- Holds the two crossed drives of a robot's wrist, and is seen from outside.
- Each drive is 44 mm in diameter and 42 long, with a 33.5 mm nose, four M2.5 screws on a 39 mm circle and 2 mm dowels. It is mounted 1 mm behind its output face.
- Datum: the centre of the upper axis, which runs along x. Its output face is at x 21.5.
- The lower axis runs along y at z −47. Its output face is at y −21.5.
- The forearm's crosspiece lies 33 mm above the upper axis, and the block swings ±40° under it.
- The hand's fork passes 25.5 mm from the lower axis.
- A 1.5 mm cable runs from one drive's back to the other's, round the corner between them.
- Loads: 15 N m peak from each drive, and 3 kg hung 147 mm below the upper axis.
- 1,000 a year, indoors.

Two drives at right angles, 47 mm apart, leave no room for a frame with covers round it. So the block is frame and cover in one: two crossed barrels milled from 7075-T6 and painted.

Each barrel has an outer radius of 23.8 mm. That stays 1.7 clear of the hand's fork and well under the forearm's crosspiece. Its bore is 44.4 mm, 0.2 clear of the drive all round, which leaves a 1.6 mm wall. The torque doesn't need that wall: it enters at a 4 mm seat at the barrel's front, where the screws and dowels are. The bore is open behind, so each drive slides in from its back and ends flush.

Between the bores 2.6 mm of metal remain at the thinnest, as a solid web about 34 mm square. There the block is drawn in to 17 mm from the middle, against 20.5 at the barrels' ends. That step lets the cable pass round the corner.

The part in FreeCAD (millimetres):

```python
"""Wrist block. Two crossed barrels, each the sleeve and seat of a drive."""

import math
import FreeCAD as App
import Part
from FreeCAD import Vector

WRIST = 47
LEAD_IN = 0.5
CLEAR = {2: 2.4, 2.5: 2.9, 3: 3.4, 4: 4.5, 5: 5.5, 6: 6.6, 8: 9}
X, Y, Z = Vector(1, 0, 0), Vector(0, 1, 0), Vector(0, 0, 1)


def sin(degrees):
    return math.sin(math.radians(degrees))


def cos(degrees):
    return math.cos(math.radians(degrees))


def belt(circles):
    """The outline of a belt laid anticlockwise round circles (u, v, radius); it leaves a negative one outside, and a bare point is a sharp corner."""
    circles = [(Vector(u, v, 0), (*r, 0)[0]) for u, v, *r in circles]
    runs = []
    for (a, r), (b, s) in zip(circles, circles[1:] + circles[:1]):
        turn = App.Rotation(Z, math.degrees(math.asin((r - s) / (b - a).Length)))
        way = turn.multVec((b - a).normalize())
        out = Vector(way.y, -way.x, 0)
        runs.append((a + out * r, b + out * s, way))
    edges = []
    for (centre, r), (_, end, way), (start, stop, onward) in zip(circles, runs[-1:] + runs, runs):
        if r:
            middle = centre + (way - onward).normalize() * abs(r)
            edges.append(Part.Arc(end, middle, start).toShape())
        edges.append(Part.makeLine(start, stop))
    return Part.Face(Part.Wire(edges))


def prism(plane, circles, length):
    return belt(circles).extrude(Z * length).transformed(plane.toMatrix())


def along_x(circles, x0, x1):
    return prism(facing(X * x0, X, Y), circles, x1 - x0)


def along_y(circles, y0, y1):
    return prism(facing(Y * y1, -Y, X), circles, y1 - y0)


def facing(origin, way, x_dir):
    return App.Placement(origin, App.Rotation(x_dir, way.cross(x_dir), way, "ZXY"))


def reamed(spots, d, depth):
    return [Part.makeCylinder(d / 2, depth, Vector(u, v, -GAP - depth)) for u, v in spots]


def led_in(d, depth):
    """The chamfer at the mouth of a bore, on the side from which its part comes."""
    return [Part.makeCone(d / 2 + LEAD_IN, d / 2 - 0.1, LEAD_IN + 0.1, Vector(0, 0, -GAP - depth))]


def countersunk(spots, screw, depth):
    """Clearance holes for ISO 10642 heads."""
    head, d = 2.24 * screw, CLEAR[screw]
    heads = [Part.makeCone(0, head / 2, head / 2, Vector(u, v, -GAP - head / 2)) for u, v in spots]
    return reamed(spots, d, depth) + heads


# Drive E
DRIVE_D = 44
NOSE = 33.5
SEAT = 4
MOUNT = 2.5
MOUNTS = 4
MOUNT_CIRCLE = 39
DOWEL = 2
GAP = 1
PIN_PLAY = 0.07  # on the diameter, round the reducer's pins where a pilot does the centring


def circle(d, count, first=0):
    return [(d / 2 * cos(first + k * 360 / count), d / 2 * sin(first + k * 360 / count)) for k in range(count)]


def seat():
    """Where a drive is bolted in: the bore for its nose, its two dowels, and its screws."""
    return (
        reamed([(0, 0)], NOSE, SEAT)
        + led_in(NOSE, SEAT)
        + reamed(circle(MOUNT_CIRCLE, 2), DOWEL + PIN_PLAY, SEAT)
        + countersunk(circle(MOUNT_CIRCLE, MOUNTS, 180 / MOUNTS), MOUNT, SEAT)
    )


DEVIATION_FACE = facing(Vector(21.5, 0, 0), X, Y)
WRIST_PITCH_FACE = facing(Vector(0, -21.5, -WRIST), -Y, Z)

half = DEVIATION_FACE.Base.x - GAP
r, waist = DRIVE_D / 2 + 1.8, 17
part = along_x([(0, 0, r), (-waist - 4, -21, -4), (-half, -29), (-half, -WRIST - 30), (half, -WRIST - 30), (half, -29), (waist + 4, -21, -4)], -30, 30)
part = part.common(along_y([(0, -WRIST, r), (waist + 4, 21 - WRIST, -4), (half, 29 - WRIST), (half, 30), (-half, 30), (-half, 29 - WRIST), (-waist - 4, 21 - WRIST, -4)], -30, 30))
for face in (DEVIATION_FACE, WRIST_PITCH_FACE):
    sleeve = Part.makeCylinder(DRIVE_D / 2 + 0.2, 50 - GAP - SEAT, Vector(0, 0, -50))
    for tool in [sleeve] + seat():
        part = part.cut(tool.transformed(face.toMatrix()))

result = part.removeSplitter()
Part.show(result)
```
